A spraying drone stands on four legs that splay 20 degrees. Each fits an 18.1 mm socket at the hub and an 18 mm clamp at the skid, and the stops in the two are 479.2 mm apart. Measured along the leg from its top end, M3 bolts cross it fore and aft at 17 mm (socket), 184 mm (the tank's clamp) and, on the front legs only, 343 mm (a crossbar's clamp). One more crosses it at 463 mm in the plane of the splay. In a hard landing the skid pushes up with 191 N, 105 mm outboard of the tank's clamp, which props the leg. Rinse water may get in; at the foot it can seep out between the skid clamp's two halves, which stand 0.6 mm apart when bolted up. 800 are wanted a year, light and all alike.

A straight tube does the whole job, sawn to length and cross-drilled in a jig.

The landing bends it by 191 x 0.105 = 20 N m at the tank's clamp. An 18 x 1 mm tube has a section modulus of 215 mm³, so the stress is 93 MPa. In 7075 that leaves a wide margin for worse landings, at about 72 g a leg. The tube is anodised against spray.

The three fore-and-aft holes lie on the neutral axis of this bending, where they weaken the tube least. The fourth runs the other way, but near the foot, where the moment is small. All are 3.1 mm, close on the bolts.

Length is 478.7 mm, 0.5 mm short of the stops, so saw tolerance never holds the joints apart. Every leg gets all the holes; at the rear the one at 343 mm stays open. It drains only the tube above it: the 136 mm below, like the whole of a front leg, empty at the open foot, through the slit in the skid's clamp.

CAD program (FreeCAD, mm):

```python
"""Leg."""

from math import cos, radians
import FreeCAD as App
import Part
from FreeCAD import Vector

ARM_Z = 518
LOWER_T = 3
CLAMP_H = 20
LOWER_Z = ARM_Z - CLAMP_H - LOWER_T
LEG_D = 18
LEG_WALL = 1
LEG_SPLAY = 20
SKID_Z = 16
LEG_REACH = (LOWER_Z - SKID_Z) / cos(radians(LEG_SPLAY))
LEG_SEAT = 19
LEG_BOLT = 36
LEG_BOLT_HOLE = 3.1
TEE_STOP = 11.5
LEG_L = LEG_REACH - LEG_SEAT - TEE_STOP - 0.5
BAR_Z = 155
SKID_TEE = dict(pins=[(0, 0), (0, 28)])
LEG_FOOT_BOLT = LEG_SEAT - LEG_REACH + SKID_TEE["pins"][1][1]
TANK_Z = 338
STUD_Z = -34
LEG_PINS = [LEG_SEAT - LEG_BOLT] + [LEG_SEAT + (z - LOWER_Z) / cos(radians(LEG_SPLAY)) for z in (TANK_Z + STUD_Z, BAR_Z)]  # in the rear legs the last of these stays open


def band(r0, r1, a0, a1):
    base = Vector(0, 0, a0)
    return Part.makeCylinder(r1, a1 - a0, base).cut(Part.makeCylinder(r0, a1 - a0, base))


tube = band(LEG_D / 2 - LEG_WALL, LEG_D / 2, -LEG_L, 0)
holes = [Part.makeCylinder(LEG_BOLT_HOLE / 2, 2 * LEG_D, Vector(-LEG_D, 0, z), Vector(1, 0, 0)) for z in LEG_PINS]
holes.append(Part.makeCylinder(LEG_BOLT_HOLE / 2, 2 * LEG_D, Vector(0, -LEG_D, LEG_FOOT_BOLT), Vector(0, 1, 0)))

result = tube.cut(holes)
Part.show(result)
```
